A robot's head turns on this shaft, 45 degrees each way, driven by a toothed belt. Heights are from the underside of the lower bearing. That is a 6803 (17 mm bore) from 0 to 5 mm, held by a 17 x 1 circlip below it. The upper one is a 6804 (20 mm bore) from 29 to 36 mm.

A spacer stands on the upper bearing's inner ring, from 36 to 42.5 mm, and carries the head's weight down to it. A pulley with a 20 mm bore sits from 42.5 to 61 mm, with an M4 set screw at 57.5 mm. A hardened 6 mm pin, pointing backward at 66 mm, meets the end stops. The head's bracket rests at 108 mm, on four M4 screws on a 36 mm circle. One 4 mm and two 2.5 mm leads must run up through the middle, in a rubber sleeve with an 11 mm bore. The belt gives up to 3 N m. A shove of 88 N may hit the head 113 mm above the upper bearing's top. 200 a year, indoors.

The leads decide the form: a hollow shaft with a 13 mm bore, which takes the sleeve. At the upper bearing the shove makes about 88 N x 0.117 m = 10 N m. A section of 20 mm outside and 13 mm inside has 645 mm³, so that is 16 MPa. Aluminium 6061 is ample, light and quick to turn.

All outside diameters grow upward, so the pulley, the spacer and both bearings go on from below. The shaft is 17 mm at the lower bearing, 19.92 mm up to the upper one, then 20.01 mm. The upper bearing slides freely until it reaches its seat, and each is pressed on by its inner ring only.

Above the pulley a 30 mm collar stops it and gives the pin 8.5 mm of wall, in a 5.97 mm hole for a press fit. A 46 mm flange, 6 mm thick, takes the bracket's screws. A flat, 0.8 mm deep, seats the set screw and fixes the pulley's angle.

The part in FreeCAD (millimetres):

```python
"""Neck spindle. Hollow, for the head's wires. Its flat clocks the pulley, and its pin meets the stop posts 7 degrees past the range.
The part's z = 0 is its lower end, 5 mm below the underside of the lower bearing; constants over 1200 are heights from the floor."""

import math
import FreeCAD as App
import Part
from FreeCAD import Vector


def block(x, y, z):
    """A box between these limits."""
    return Part.makeBox(abs(x[1] - x[0]), abs(y[1] - y[0]), abs(z[1] - z[0]), Vector(min(x), min(y), min(z)))


BEARING_FIT = 0.01
DOWEL_HOLE = 5.97
UPPER_T = 5
TOP_Z = 1264
YOKE_Z = TOP_Z + UPPER_T
YOKE_TOP = YOKE_Z + UPPER_T
NECK_BEARING = (20, 23.8, 32, 7)
LOWER_BEARING = (17, 19.9, 26, 5)
NECK_L = 36
NECK_FLANGE = 6
NECK_TOP = YOKE_TOP + NECK_FLANGE
SPINDLE_Z, SPINDLE_BORE, PULLEY_Z, PULLEY_L, STOP_PIN_Z, HEAD_Z, HEAD_PCD = 1239, 13, 1286.5, 18.5, 1310, 1352, 36
PULLEY_SCREW_Z = PULLEY_L - 3.5
PULLEY_FLAT = (6, 0.8)


def polar(radius, degrees):
    return radius * math.cos(math.radians(degrees)), radius * math.sin(math.radians(degrees))


def stepped(*steps, edge=0.5, bore=False):
    """The (r, z) contour of steps (diameter, the z where it ends), from z = 0, with lead-in chamfers on its outside corners."""
    way, points, start = 1 if bore else -1, [], 0
    for k, (d, end) in enumerate(steps):
        first, last = [not 0 <= j < len(steps) or way * (steps[j][0] - d) > 2.5 * edge for j in (k - 1, k + 1)]
        points += [(d / 2 + way * edge, start), (d / 2, start + edge)] if first else [(d / 2, start + edge * (abs(steps[k - 1][0] - d) < 0.1))]
        points += [(d / 2, end - edge), (d / 2 + way * edge, end)] if last else [(d / 2, end)]
        start = end
    return points


def turned(outer, inner):
    """Revolves an outer contour, less an inner one, about z."""
    points = [Vector(r, 0, z) for r, z in outer + inner[::-1]]
    section = Part.Face(Part.makePolygon(points + points[:1]))
    return section.revolve(Vector(0, 0, 0), Vector(0, 0, 1), 360)


HEAD_BRACKET_SCREWS = [polar(HEAD_PCD / 2, 45 + 90 * k) for k in range(4)]


def groove(d, low, high):
    ring = Part.makeCylinder(d / 2 + 3, high - low, Vector(0, 0, low))
    return ring.cut(Part.makeCylinder(d / 2, high - low, Vector(0, 0, low)))


NECK_D, CLIP_Z, CLIP_T, CLIP_PLAY = NECK_BEARING[0], NECK_TOP - NECK_L, 1, 0.1
SPINDLE = (stepped((LOWER_BEARING[0] + BEARING_FIT, CLIP_Z + LOWER_BEARING[3] - SPINDLE_Z), (NECK_D - 0.08, NECK_TOP - NECK_BEARING[3] - 1 - SPINDLE_Z),
                   (NECK_D + BEARING_FIT, PULLEY_Z + PULLEY_L - SPINDLE_Z), (30, HEAD_Z - 6 - SPINDLE_Z), (46, HEAD_Z - SPINDLE_Z)),
           stepped((SPINDLE_BORE, HEAD_Z - SPINDLE_Z), bore=True))
FLAT_Z = PULLEY_Z + PULLEY_SCREW_Z - SPINDLE_Z
CLIP_GROOVE = (16.2, CLIP_Z - CLIP_PLAY - SPINDLE_Z - CLIP_T - 0.1, CLIP_Z - CLIP_PLAY - SPINDLE_Z)  # to DIN 471: diameter, from, to

spindle = turned(*SPINDLE)
spindle = spindle.cut(groove(*CLIP_GROOVE))
spindle = spindle.cut(block((NECK_D / 2 - PULLEY_FLAT[1], NECK_D), (-NECK_D, NECK_D), (FLAT_Z - PULLEY_FLAT[0] / 2, FLAT_Z + PULLEY_FLAT[0] / 2)))
for x, y in HEAD_BRACKET_SCREWS:
    spindle = spindle.cut(Part.makeCylinder(4 / 2, 6, Vector(x, y, HEAD_Z - SPINDLE_Z - 6)))
spindle = spindle.cut(Part.makeCylinder(DOWEL_HOLE / 2, 16, Vector(0, 0, STOP_PIN_Z - SPINDLE_Z), Vector(0, 1, 0)))

result = spindle
Part.show(result)
```
